Please design the lower half of a folding propeller's centre, for drone motors that turn clockwise. It drives the propeller and holds the lower ends of two blade pivots. 40,000 are needed each year.

Datum: the motor cap's shoulder, z up, x through both blade pivots. The shoulder is 5.4 mm across, with a 4 mm spigot up to z = 1. The cap's top face lies at z = -3.6 and has two 2.2 mm through-holes, 3.2 mm deep, at 5.5 mm radius, 30° and 210° from x.

Blade roots, 3.3 mm in radius, start at z = 1.3. They turn on rivets at x = ±6.5, with a 2.5 mm shoulder and a 1.8 mm tail that is spun to 3.2 mm across underneath. A hub above, 22.6 x 12 mm with round ends, is screwed down through the centre.

Peak torque is 0.045 N m. At 10,000 rpm each blade, 2.0 g centred 42 mm from the motor's axis, pulls outward with 92 N, half of it on your part. Users change propellers by hand.

Torque has to cross a 3.6 mm gap to the cap, so two pegs grow from the plate and reach 6 mm down into its holes. At 5.5 mm radius each carries 45 / (2 x 5.5) = 4.1 N. Acting about 4.8 mm below the plate, that bends a 2.1 mm peg to roughly 22 MPa, which PA6-GF30 carries. Plate and pegs come from one mould, and their draft lets them draw straight out.

The plate follows the hub's outline, 22.6 x 12 mm, and is 1.2 mm thick, which leaves 0.1 mm under the blade roots. Half a blade's pull on the rivet's tail is 46 / (1.2 x 1.8) = 21 MPa.

The rivet holes are 1.9 mm, smaller than the 2.5 mm shoulder. The shoulder therefore stands on the plate while the tail is spun, and the blade isn't pinched. A 4.1 mm centre hole locates the mount on the cap's spigot.

CAD program (build123d, mm):

```python
"""Propeller mount clockwise. The motor cap's shoulder lies at z = 19.8 (HUB_Z) here."""

import math
from build123d import *

SIDES = (1, -1)                     # toward +x and -x
DRAFT = 1
CAP_TOP = 16.2
PEG_D = 2.2
PEGS = {1: (4.4, 90), -1: (5.5, 30)}      # radius and angle of the drive pegs by hand, so that a propeller fits only its own motors
HUB_Z = 19.8
MOUNT_T = 1.2
HUB_TOP = 26
HUB_SIZE = (22.6, 12)
PIVOT_R = 6.5
RIVET_TAIL = 1.8


def tan(angle):
    return math.tan(math.radians(angle))


def polar(radius, angle):
    return radius * math.cos(math.radians(angle)), radius * math.sin(math.radians(angle))


def peg(d, z0, z1, at=(0, 0), draft=DRAFT):
    """A round boss or hole, d across at z0, that narrows toward z1."""
    plane, height = Plane((*at, z0), x_dir=(1, 0, 0), z_dir=(0, 0, z1 - z0)), abs(z1 - z0)
    return Solid.make_cone(d / 2, d / 2 - height * tan(draft), height, plane) if draft else Solid.make_cylinder(d / 2, height, plane)


def drafted(face, z, draft=DRAFT):
    """A flat outline drawn to height z, narrowing as it goes."""
    way = Vector(0, 0, z - face.center().Z)
    return Solid.extrude_taper(face if face.normal_at().dot(way) > 0 else -face, way, draft)


def drive_pegs(hand):
    radius, angle = PEGS[hand]
    return [polar(side * radius, angle) for side in SIDES]


def hub_outline(z):
    with BuildSketch(Plane.XY.offset(z)) as sketch:
        SlotOverall(*HUB_SIZE)
    return sketch.sketch.face()


hand = -1

with BuildPart() as part:
    add(drafted(hub_outline(HUB_Z + MOUNT_T), HUB_Z, 3))
    add([peg(PEG_D - 0.1, HUB_Z, CAP_TOP - 2.4, at, 0.6) for at in drive_pegs(hand)])      # drive pegs
    add([peg(4.1, HUB_Z, HUB_TOP, draft=0), *(peg(RIVET_TAIL + 0.1, HUB_Z, HUB_TOP, (side * PIVOT_R, 0), 0) for side in SIDES)], mode=Mode.SUBTRACT)

result = part.part
```
